In a small servo's gear train, this compound gear takes the drive from an acetal pinion and passes it to the acetal output wheel. It spins freely on a hardened 1.5 mm pin. 30,000 are needed yearly.

Heights are from the output wheel's underside:
- Output wheel: 30 teeth, module 0.5, tip 15.8 mm, tooth 0.86 mm on the pitch circle, 11 mm away, heights 0 to 4.8. Its shaft goes on upward, 7.1 mm across.
- Driving pinion: 10 teeth, module 0.4, tip 5.1 mm, tooth 0.74 mm, 9 mm away on the opposite side, heights 3.6 to 8.75.
- It rests at height 0 on another gear. A fixed boss 3.6 mm across comes down over the pin to height 8.05; leave 0.3 mm of end play.
- Ratios: 2.14 to the output wheel, 3.5 from the pinion. Pressure angle 20°.
- At stall: 57 N on the output teeth, 32 N on the others.

Silicone grease, room air of any humidity.

The output teeth decide the material. On a 14-tooth pinion the tooth is 0.72 mm thick at its root, so one tooth sees 6 × 57 × 0.64 / (4.8 × 0.72²) = 88 MPa at stall. Acetal would yield near 65 MPa. PA6-GF30 keeps about 100 MPa when moist, and it runs against acetal on both sides.

The pinion is 5.15 mm long, which lifts the 35-tooth wheel 0.35 mm clear of the output wheel. The wheel has a 3.6 mm face. Its tips stop at 14.3 mm, short of full height, because nylon swells in damp air and the mesh needs room to close.

A ring recess in the top leaves a 1.8 mm web, closer to the teeth in thickness, so the wheel shrinks more evenly. The hub ends 1 mm below the rim, at 7.75 mm, so the fixed boss can reach down inside it. The bore is reamed to 1.53 mm after moulding.

The part in CadQuery (millimetres):

```python
"""Third gear."""

import math
import cadquery as cq

DRAFT = 1
ROOT_R = 0.3
LEAD_IN = 0.3
CLOSE = 0.03
PINION, WHEEL = 0, 1
MESH_3 = dict(module=0.4, counts=(10, 35), tips=(5.1, 14.3), thickness=0.74, backlash=0.15, gaps=(0.375, 0.25))
MESH_4 = dict(module=0.5, counts=(14, 30), tips=(7.85, 15.8), thickness=0.66, backlash=0.1, gaps=(0.3, 0.3))
PRESSURE_ANGLE = 20
GEAR_GAP = 0.35
THIRD_FACE = 3.6
OUTPUT_FACE = 4.8
THIRD_HUB_D, THIRD_RIM_D, THIRD_WEB, THIRD_HUB_DROP = 4.4, 10, 1.8, 1  # its hub ends low, so that the fixed boss can reach down over the pin
THIRD_L = OUTPUT_FACE + GEAR_GAP + THIRD_FACE
PIN_D = 1.5
GEAR_BORE = PIN_D + CLOSE  # reamed


def polar(r, degrees):
    return r * math.cos(math.radians(degrees)), r * math.sin(math.radians(degrees))


def lean(height, degrees):
    return height * math.tan(math.radians(degrees))


def teeth(z, gear, module, counts, tips, thickness, backlash, gaps):
    """Involute teeth with round roots. A wheel has a tooth on +x, a pinion a gap."""
    count, gap = counts[gear], gaps[gear]
    angle, step = math.radians(PRESSURE_ANGLE), 360 / count
    base, tip = module * count / 2 * math.cos(angle), tips[gear] / 2
    root = module * (sum(counts) / 2 - gap) - tips[1 - gear] / 2
    foot = max(base, root + gap * module)
    if gear == WHEEL:
        thickness = module * (math.pi - backlash) - thickness

    def half(r):
        roll = math.acos(base / r)
        return math.degrees(thickness / (module * count) + math.tan(angle) - angle - math.tan(roll) + roll)

    flank = [foot, foot + 0.4 * (tip - foot), tip]
    first = 0 if gear == WHEEL else step / 2
    outline = cq.Workplane("XY", origin=(0, 0, z)).moveTo(*polar(foot, first - half(foot)))
    for k in range(count):
        middle = first + step * k
        rising = [polar(r, middle - half(r)) for r in flank]
        falling = [polar(r, middle + half(r)) for r in reversed(flank)]
        outline = (
            outline.threePointArc(rising[1], rising[2])
            .lineTo(*falling[0])
            .threePointArc(falling[1], falling[2])
            .threePointArc(polar(root, middle + step / 2), polar(foot, middle + step - half(foot)))
        )
    return outline.close()


def turned(points):
    """A solid of revolution about z from its (radius, z) profile."""
    return cq.Workplane("XZ").polyline(points).close().revolve(360, (0, 0, 0), (0, 1, 0))


def ring_recess(top, diameters, depth):
    """The room that cores a wheel between two diameters, with round inside corners."""
    inner, outer = diameters[0] / 2, diameters[1] / 2
    inward = lean(depth, DRAFT)
    return (
        turned([(inner, top), (outer, top), (outer - inward, top - depth), (inner + inward, top - depth)])
        .faces("<Z")
        .edges()
        .fillet(ROOT_R)
    )


bore = GEAR_BORE / 2

pinion = teeth(0, PINION, **MESH_4).extrude(THIRD_L - THIRD_FACE)
wheel = teeth(THIRD_L - THIRD_FACE, WHEEL, **MESH_3).extrude(THIRD_FACE)
hub_drop = (
    cq.Workplane("XY", origin=(0, 0, THIRD_L))
    .circle(THIRD_HUB_D / 2 + ROOT_R)
    .extrude(-THIRD_HUB_DROP)
)
pin_bore = turned([(0, 0), (bore + LEAD_IN, 0), (bore, LEAD_IN), (bore, THIRD_L), (0, THIRD_L)])

result = (
    pinion.union(wheel)
    .cut(ring_recess(THIRD_L, (THIRD_HUB_D, THIRD_RIM_D), THIRD_FACE - THIRD_WEB))
    .cut(hub_drop)
    .cut(pin_bore)
)
```
